This link keeps a toy robot's foot level as its leg swings 10° each way. It joins two 4 mm steel pins, one in the pelvis and one in the foot, 117.96 mm apart; under the robot's weight the leg settles by 0.1 mm. When a child holds the robot out by one foot, the link takes 72 N, in push or pull.

Within 7 mm of the upper pin and 5 mm of the lower there is only 3.1 mm of width along the pins. Between them, 6.5 mm is free, all to the outboard side.

Two things come close. A socket 5.4 mm across crosses our path about 54 mm below the upper pin, behind us; at full forward swing its centre is 3.5 mm from the line through the pins. A post 8.5 mm across stands ahead, 82 mm below the upper pin, never nearer than 10.4 mm. Both legs use it, 200,000 a year, running dry.

Buckling decides the section. A flat bar that fits the 3.1 mm at the pins, say 6.4 × 2.8 mm, gives way at about 22 N. Between the ends there is more width, so the link becomes a channel 6.4 mm wide and 5.8 mm deep. With a second moment of 67 mm⁴, draft included, it holds π² × 2600 × 67 / 118² = 123 N against 72 N. The flat ends cost a little of that.

Acetal runs dry on steel and moulds to shape in one shot. The eyes are 2.8 mm thick, with 4.15 mm bores and a lead-in on both faces for the pins.

The middle is bowed 3.2 mm forward. Straight, its 3.2 mm half width would hit the socket; bowed, it clears it by about 0.8 mm. More bow would bring it too near the post.

The eyes are 117.86 mm apart, 0.1 mm short, to suit the leg once it has settled. Both ends are alike, so the link serves the other leg upside down.

CAD program (CadQuery, mm):

```python
"""Foot link. A channel, which doesn't buckle when the robot is lifted by a foot. Its ends are alike: in the right leg it stands on its head."""

import math
import cadquery as cq

DRAFT = math.tan(math.radians(1.5))
PIVOT_PLAY = 0.15  # across a moulded bore that turns on a pin

HIP_Z = 160
ANKLE_Z = 42
HIP_PIN_D = 4
LINK_T = 2.8
EYE_R = 3.7
FOOT_LINK_BOW = 3.2
FOOT_LINK_L = HIP_Z - ANKLE_Z - 0.04
FOOT_LINK_W, FOOT_LINK_H, FOOT_LINK_FLANGE, FOOT_LINK_END = 6.4, 5.8, 1.6, 11  # its channel, which ends this far from the eyes
LEG_SETTLE = 0.1  # the foot link is this much short, as the leg is when its weight takes up the pivots' play


def stroke(path, width):
    """The outline of a line of that width along an open path."""
    points = [complex(*p) for p in path]
    ways = [(q - p) / abs(q - p) for p, q in zip(points, points[1:])]
    normals = [(u + v) * 1j * width / abs(u + v) ** 2 for u, v in zip(ways[:1] + ways, ways + ways[-1:])]
    sides = [p + n for p, n in zip(points, normals)] + [p - n for p, n in zip(points, normals)][::-1]
    return [(p.real, p.imag) for p in sides]


ends = (-LEG_SETTLE / 2, LEG_SETTLE / 2 - FOOT_LINK_L)
eyes = [(0, z) for z in ends]


def path(short):
    """The bowed centre line (y, z), ending short of the eyes."""
    y = -FOOT_LINK_BOW * short / (FOOT_LINK_L / 2 - 8)
    return [(y, ends[0] - short), (-FOOT_LINK_BOW, 8 - FOOT_LINK_L / 2),
            (-FOOT_LINK_BOW, -8 - FOOT_LINK_L / 2), (y, ends[1] + short)]


def pad(short, width, *levels):
    """A stroke along the path lofted straight through levels (x, inset)."""
    wires = [
        cq.Wire.makePolygon([cq.Vector(x, y, z) for y, z in stroke(path(short + inset), width - 2 * inset)], close=True)
        for x, inset in levels
    ]
    return cq.Workplane(obj=cq.Solid.makeLoft(wires, True))


# Flat bar with an eye at each end; the bores have a lead-in on each face
bar = (
    cq.Workplane("YZ")
    .polyline(stroke(path(0), FOOT_LINK_W - 0.4)).close()
    .extrude(LINK_T)
    .union(cq.Workplane("YZ").pushPoints(eyes).circle(EYE_R).extrude(LINK_T))
    .cut(cq.Workplane("YZ").pushPoints(eyes).circle((HIP_PIN_D + PIVOT_PLAY) / 2).extrude(LINK_T))
    .edges(cq.selectors.RadiusNthSelector(0))
    .chamfer(0.5)
)

# Channel between the eyes
channel = pad(FOOT_LINK_END, FOOT_LINK_W, (0, 0.02), (LINK_T / 2, 0), (FOOT_LINK_H, 0.08))
groove = pad(FOOT_LINK_END + 1.6, FOOT_LINK_W - 2 * FOOT_LINK_FLANGE,
             (1.8, 0), (FOOT_LINK_H + 1, -(FOOT_LINK_H + 1 - 1.8) * DRAFT))

result = bar.union(channel).cut(groove)
```
